Fills the port inner wing of a drone and keeps its 1.5 mm plastic skins from buckling under 1.3 kPa. 60 a year. x outboard from the centreline, y aft, z above the chord plane.
- Outer profile: NACA four-digit thickness; leading edge y 788 at x 285, 857 at x 820; trailing edge 1162; heights 27 above and 12 below, tapering to 22 and 9.5.
- Rib faces x 288 and 687; rear web y 1036.
- Spar ø24 at y 946, z 6.3, with a ø28 sleeve to x 510; spar ø12 at y 1022, z 5, to x 372. Both are in place first.
- Servo bay at (420, 998): window 68 x 60, servo up to z 14.4, frame 106 x 75 up to z −2.
- Controller bay at (585, 901): window 156 x 46, controller up to z 12.5, frame 194 x 64 up to z 0.
- Cables ø8 at z 5: y 864 to 908 from the root to the controller, 878 to 896 onward; their grommets stand 1 out of the rib faces, up to z 13.5. Servo lead 7 high at y 985, z 5.

The core must back both skins and still swallow spars, two bays and a harness. Rigid polyurethane, foamed in a shut mould, gives the curved faces and all the pockets at once; carving them from block would be slow work for every wing.

Since the spars are already in place, the core is laid over them from above. Every groove and pocket is therefore open below, with 1° of draft, which also lets it leave the mould. The end faces have the same draft, from the chord plane.

The outside stays 0.15 mm inside the skins for adhesive, and the spar grooves have the same 0.15 mm round the tubes. The bay pockets reach z 15 over the servo and z 14 over the controller. Wider, shallower steps up to z 0.5 clear the bay frames. Cable channels join the bays to the ribs, so the harness can lie in place before the core comes down.

CAD program (build123d, mm):

```python
"""Wing core port."""

import math
from functools import cache
from build123d import *

UP, DOWN = 1, -1
PORT, STARBOARD = 1, -1
BOND = 0.15              # adhesive line
SHELL = 1.5
SKIN = 1.0
TRAILING = 1162
ROOT, FOLD, TIP_FOLD, TIP = 285, 820, 1430, 2000     # the wing skins part from the fuselage at ROOT
WING = [(ROOT, 788, TRAILING, 27, 12), (FOLD, 857, TRAILING, 22, 9.5)]
PANEL = [WING[1], (TIP_FOLD, 931, TRAILING, 17, 7.5)]                      # beyond its root
TIP_PANEL = [PANEL[1], (TIP, 992, TRAILING, 12.5, 5.5)]
CANARD_ROOT, CANARD_TIP = 215, 626                   # the canard's halves are bonded on beyond their fillets
CANARD = [(CANARD_ROOT, 295, 466, 19, 5.5), (CANARD_TIP, 339, 466, 14.5, 4.5)]      # 4% of camber lift the nose
FIN_FOLD, FIN_TIP, FIN_TRAILING = 110, 550, 1190
FIN = [(FIN_FOLD, 991, FIN_TRAILING, 10.5, 10.5), (FIN_TIP, 1032, FIN_TRAILING, 8.5, 8.5)]
FLANGE = 11              # of the fold ribs
SPIGOT = 5
BOSS_WALL = 2.8
SOCKET_BASE = 8
SOCKETS_DEEP = {"wing": 80, "panel root": 80, "panel end": 40, "tip": 60, "stub": 40, "fin": 40}
MAGNET = (20, 8)
WING_CATCH, TIP_CATCH = (1196, 948), (900, 1044)
MAIN_SPAR, REAR_SPAR, CANARD_SPAR = (946, 6.3, 24, 16), (1022, 5, 12, 10), (372, 5, 12, 8)
SLEEVE, SLEEVE_END, REAR_SPAR_END = (*MAIN_SPAR[:2], 28, 24.1), 510, 372
PANEL_SPARS, TIP_SPAR, FIN_SPAR = [(y, 4.5, 18, 12) for y in (975, 1020)], (1032, 3.5, 12, 8), (1049, 0, 12, 8)
RIB = 2
HEAVY = 6
WING_RIB, TIP_RIB, FIN_RIB, CANARD_RIB = 688, 1930, 485, 578                         # they close the foam cores
CORE_DRAFT, CORE_TAIL = 1, 14                                                        # the other cores end so far ahead of the trailing edge, the wing's at its rear web
WEB_Y = 1036
CABLE_HOLES = {"power": (864, 908), "signal": 886, "servo": 985, "motor": (878, 887, 896)}
CABLE_Z = 5
SERVO_BAY = dict(at=(420, 998), opening=(92, 66), window=(68, 60), screws=(80, 46), seat=-7)
ESC_BAY = dict(at=(585, 901), opening=(180, 50), window=(156, 46), screws=(167, 32), seat=-6.5)


def between(rows, station):
    """The row at a station on a straight taper."""
    a, b = rows[0], rows[-1]
    return tuple(u + (v - u) * (station - a[0]) / (b[0] - a[0]) for u, v in zip(a, b))


def grown(arches, by):
    """Arches, which stand on the mid-plane at both ends, moved outward square to their surface."""
    def way(points, k):
        return sum(((b - a).normalized() for a, b in zip(points[max(k - 1, 0):k + 1], points[max(k, 1):k + 2])), Vector())
    columns, out = list(zip(*arches)), []
    for i, arch in enumerate(arches):
        normals = [way(columns[j], i).cross(way(arch, j)).normalized() for j in range(len(arch))]
        for j in (0, -1):
            normals[j] = Vector(normals[j].X, normals[j].Y, 0).normalized()
        out.append([p + n * by for p, n in zip(arch, normals)])
    return out


def thickness(s):
    """The four-digit NACA thickness at a fraction of the chord, 1 at its greatest."""
    return 2.969 * math.sqrt(s) - 1.26 * s - 3.516 * s ** 2 + 2.843 * s ** 3 - 1.036 * s ** 4


FOIL = 18                # points along an airfoil's half


def airfoil(row, side, wall, end=None):
    """Half of the section inside the skin; its trailing edge is round, at end if the section is cut short."""
    x, leading, trailing, high = *row[:3], row[3 if side == UP else 4]
    front, chord, high = leading + wall, trailing - leading - 2 * wall - 0.5, max(high - wall, 0.5)
    reach = (end - wall - 8 - front) / chord if end else 1
    spots = [reach * (0.98 * (k / FOIL) ** 2 + 0.02 * k / FOIL) * (1 + 0.6 * (k / FOIL) * (1 - k / FOIL)) for k in range(FOIL + 1)]
    arch = [Vector(x, front + chord * s, high * thickness(s) + 0.5 * s) for s in spots]
    last, deep = arch[-1], 8 if end else 0.5
    return arch + [Vector(x, last.Y + deep * math.sin(t), last.Z * math.cos(t)) for t in (math.pi / 8 * k for k in (1, 2, 3, 4))]


def flat_points(arches, by, side):
    """The middle one of three arches, grown, as points in its own plane."""
    along_span = abs(arches[1][0].X - arches[1][-1].X) < 1e-6
    return [(p.Y if along_span else p.X, side * p.Z) for p in grown(arches, by)[1]]


def foil_points(rows, station, side, wall, by, end=None):
    return flat_points([airfoil(between(rows, station + d), side, wall, end) for d in (-1, 0, 1)], by, side)


def curve(points):
    return Edge.make_spline([Vector(*p) for p in points], parameters=list(range(len(points)))) if len(points) > 2 else Edge.make_line(*points)


def foil_face(rows, station, wall, by, end=None):
    """A wing section as a flat face: chord along X, thickness along Y."""
    halves = [foil_points(rows, station, side, wall, by, end) for side in (UP, DOWN)]
    halves[1][0], halves[1][-1] = halves[0][0], halves[0][-1]
    return upright(Wire([curve(part) for half in halves for part in (half[:FOIL + 1], half[FOIL:])]))


def upright(wire):
    face = Face(wire)
    return face if face.normal_at().Z > 0 else -face


def handed(part, hand):
    """The piece itself for port, its mirror image for starboard."""
    return part if hand == PORT else mirror(part, Plane.YZ)


SURFACES = {"panel": (tuple(PANEL), SKIN, 0, FLANGE + BOND), "tip": (tuple(TIP_PANEL), SKIN, 30, FLANGE + BOND),
            "fin": (tuple(FIN), SKIN, 40, FLANGE + BOND), "canard": (tuple(CANARD), SHELL, 10, BOND / 2)}
SPARS = {"wing": [MAIN_SPAR], "panel": PANEL_SPARS, "tip": [TIP_SPAR], "fin": [FIN_SPAR], "canard": [CANARD_SPAR]}
CORES = {"wing": (ROOT + HEAVY / 2, WING_RIB - RIB / 2), "panel": (FOLD + FLANGE + SPIGOT, TIP_FOLD - FLANGE - SPIGOT),
         "tip": (TIP_FOLD + FLANGE + SPIGOT, TIP_RIB - HEAVY / 2), "fin": (FIN_FOLD + FLANGE + SPIGOT, FIN_RIB - HEAVY / 2),
         "canard": (CANARD_ROOT + HEAVY / 2, CANARD_RIB - RIB / 2)}
CORE_DEEP = 14
FIN_SLOT = 300


def core_pocket(x0, x1, y0, y1, top):
    """Open below, with draft."""
    with BuildPart() as pocket:
        with BuildSketch(Plane.XY.offset(top)), Locations(((x0 + x1) / 2, (y0 + y1) / 2)):
            RectangleRounded(x1 - x0, y1 - y0, 2)
        extrude(amount=-top - CORE_DEEP, taper=-CORE_DRAFT)
    return pocket.part


def core_groove(spar, x0, x1):
    """The core is laid over its spar from above."""
    y, z, r = spar[0], spar[1], spar[2] / 2 + BOND
    wide = r + (z + CORE_DEEP) * math.tan(math.radians(CORE_DRAFT))
    ends = core_pocket(x0, x1, y - 30, y + 30, 30)
    with BuildPart() as groove:
        with BuildSketch(Plane.YZ.offset(x0 - 2)):
            with BuildLine():
                ThreePointArc((y - r, z), (y, z + r), (y + r, z))
                Polyline((y + r, z), (y + wide, -CORE_DEEP), (y - wide, -CORE_DEEP), (y - r, z))
            make_face()
        extrude(amount=x1 - x0 + 4)
        add(ends, mode=Mode.INTERSECT)
    return groove.part


def core_rooms(name):
    """Grooves for spars and cables, and pockets for sockets, magnets and bays."""
    (x0, x1), spars = CORES[name], SPARS[name]
    rooms = [core_groove(spar, x0 - 5, x1 + 5) for spar in spars]
    front, rear = (spar[0] + v * (spar[2] / 2 + BOSS_WALL + 1) for spar, v in ((spars[0], -1), (spars[-1], 1)))
    if name in ("tip", "fin"):
        rooms.append(core_pocket(x0 - 5, x0 + boss_long(name) + 1, front, rear, 30))
    if name == "fin":        # open where the fin is too thin to roof its spar
        rooms.append(core_pocket(FIN_SLOT, x1 + 5, front + BOSS_WALL + 1, rear - BOSS_WALL - 1, 30))
    if name == "panel":
        r = MAGNET[0] / 2 + 1.5
        rooms += [core_pocket(x0 - 5, TIP_CATCH[0] + r, front, TIP_CATCH[1] + r, 30), core_pocket(x1 - boss_long("panel end") - 1, x1 + 5, front, rear, 30),
                  core_pocket(WING_CATCH[0] - r, WING_CATCH[0] + r, WING_CATCH[1] - r, WING_CATCH[1] + r, 4)]
    if name == "wing":
        rooms += [core_groove(SLEEVE, x0 - 5, SLEEVE_END + 1), core_groove(REAR_SPAR, x0 - 5, REAR_SPAR_END + 20)]
        for bay, top in ((SERVO_BAY, 15), (ESC_BAY, CABLE_Z + 9)):
            (x, y), (long, wide) = bay["at"], bay["window"]
            rooms += [core_pocket(x - long / 2, x + long / 2, y - wide / 2, y + wide / 2, top),
                      core_pocket(x - long / 2 - 20, min(x + long / 2 + 20, x1 - 1) + 5 * (bay is ESC_BAY), y - wide / 2 - 10, y + wide / 2 + 10, 0.5)]
        rooms += [core_pocket(x0 - 5, ESC_BAY["at"][0], CABLE_HOLES["power"][0] - 10, CABLE_HOLES["power"][1] + 10, CABLE_Z + 9),
                  core_pocket(ESC_BAY["at"][0] + 10, x1 + 5, CABLE_HOLES["motor"][0] - 10, CABLE_HOLES["power"][1] + 10, CABLE_Z + 9),
                  core_pocket(x0 - 5, SERVO_BAY["at"][0], CABLE_HOLES["servo"] - 15, CABLE_HOLES["servo"] + 20, CABLE_Z + 4)]
    return rooms


@cache
def core_blank(name):
    """The room inside the skins, less the bond line; its ends have draft from the mid-plane."""
    (x0, x1), (rows, wall) = CORES[name], (WING, SHELL) if name == "wing" else SURFACES[name][:2]
    sections = [Plane.YZ.offset(x) * foil_face(rows, x, wall, -BOND) for x in (x0 - 1, x1 + 1)]
    end = WEB_Y - BOND if name == "wing" else rows[0][2] - CORE_TAIL
    with BuildPart() as blank:
        with BuildSketch(), Locations(((x0 + x1) / 2, end - 200)):
            Rectangle(x1 - x0 - 2 * BOND, 400)
        extrude(amount=30, both=True, taper=CORE_DRAFT)
        loft(sections, ruled=True, mode=Mode.INTERSECT)
    return blank.part


@cache
def make_core(name, hand=PORT):
    """Rigid polyurethane foam."""
    if hand == STARBOARD:
        return handed(make_core(name), hand)
    blank, rooms = core_blank(name), core_rooms(name)
    with BuildPart() as core:
        add(blank)
        for room in rooms:
            add(room, mode=Mode.SUBTRACT)
    return core.part


def boss_long(name):
    return SOCKET_BASE + SOCKETS_DEEP[name] - FLANGE - SPIGOT


def way(place, local):
    return [round(v, 5) for v in (place * Pos(local)).position - place.position]


result = make_core('wing', PORT)
```
